This is the cylinder body of a small double-acting air gripper, clamped end to end between a foot and a cover. Datum: the floor of the foot's seat.

1. The foot's seat is 36.05 mm across and 3 mm deep.
2. The cover's face lies 91 mm from the datum. Its spigot is 27.95 mm across and 6 mm long, with an O-ring of 28 × 1.5 mm at its root.
3. The piston is 27.9 mm across with an O-ring for a 28 mm bore. When open, its back rests 16 mm from the datum; it then moves 9 mm toward the cover.
4. Two 4 mm tie rods pass outside, 22.6 mm from the axis.
5. Air at 0.6 MPa, at most 0.7, enters behind the piston through an M5 fitting at the side. It must act even when the piston is fully back.
6. Damp air, warm surroundings, a million strokes a year. 300 a year.

The bore is a running surface for a rubber seal in damp air, so I choose 303 stainless, which machines well and needs no coating. The barrel is turned and bored in one chucking, which keeps bore and outside true to each other.

It is 36 mm outside, 28 mm inside and 91 mm long. The hoop stress is only 0.7 × 14 / 4 = 2.5 MPa; the 4 mm wall leaves room for the cover's seal. The outside clears the tie rods by 2.6 mm.

The closed end is 16 mm thick, so the piston rests on it and the M5 port goes into solid metal. A shallow flat seats the fitting. The port opens into a 10 mm well in the floor, so air can push on the piston when it lies flat: 79 mm² × 0.6 MPa = 47 N to start it.

At the open end a 30.3 mm recess, 2 mm deep, takes the cover's O-ring. A taper behind it leads the piston's seal into the bore. The recess's own mouth has a 0.5 mm chamfer at 45°, which opens it to 31.3 mm: the O-ring stands 31 mm across on the spigot, so a square 30.3 mm edge could shave the ring as the cover goes on. Behind the chamfer, 1.5 mm of the recess stays at 30.3 mm to squeeze the ring.

The model, in OpenSCAD:

```openscad
// Gripper barrel.

$fn = 96;

eps = 0.01;

LEAD = 0.5;  // chamfer on the barrel's outer edges and on the mouth of the cover's seat
BARREL_D = 36;
BARREL_L = 91;
BARREL_BORE = 28;
BARREL_FLOOR = 16;
COVER_SEAT_D = 30.3;
COVER_SEAT_L = 2;

PORT_TAP = 5;
PORT_TAP_DEPTH = 8;
PORT_DRILL = 4.2;
PORT_DEPTH = BARREL_D / 2 - 3;
PORT_SEAT = 9.5;  // a flat for the fitting's seal
PORT_SEAT_DEPTH = 0.8;

WELL_D = 10;
WELL_DEPTH = BARREL_FLOOR / 2 + 2;

// Revolves a profile of [position along X, diameter].
module spin(profile) {
    rotate([0, 90, 0])
        rotate_extrude()
            polygon([for (p = profile) [p[1] / 2, p[0]]]);
}

// A hole up along z from its mouth at the origin.
module bore(d, depth) {
    translate([0, 0, -eps])
        cylinder(d = d, h = depth + eps);
}

BARREL_OUTSIDE = [
    [0, BARREL_D - 2 * LEAD],
    [-LEAD, BARREL_D],
    [LEAD - BARREL_L, BARREL_D],
    [-BARREL_L, BARREL_D - 2 * LEAD]
];

BARREL_INSIDE = [
    [-BARREL_L, COVER_SEAT_D + 2 * LEAD],
    [LEAD - BARREL_L, COVER_SEAT_D],  // leads the cover's O-ring in
    [COVER_SEAT_L - BARREL_L, COVER_SEAT_D],
    [COVER_SEAT_L - BARREL_L, BARREL_BORE + 1],
    [COVER_SEAT_L + 1.5 - BARREL_L, BARREL_BORE],
    [-BARREL_FLOOR, BARREL_BORE]
];

module barrel_port() {
    translate([-BARREL_FLOOR / 2 - 1, BARREL_D / 2, 0])
        rotate([90, 0, 0]) {
            bore(PORT_DRILL, PORT_DEPTH);
            bore(PORT_TAP, PORT_TAP_DEPTH);
            bore(PORT_SEAT, PORT_SEAT_DEPTH);
        }
}

module barrel_well() {
    translate([-BARREL_FLOOR, 0, 0])
        rotate([0, 90, 0])
            bore(WELL_D, WELL_DEPTH);
}

module barrel() {
    difference() {
        spin(concat([[0, 0]], BARREL_OUTSIDE, BARREL_INSIDE, [[-BARREL_FLOOR, 0]]));
        barrel_port();
        barrel_well();
    }
}

barrel();
```
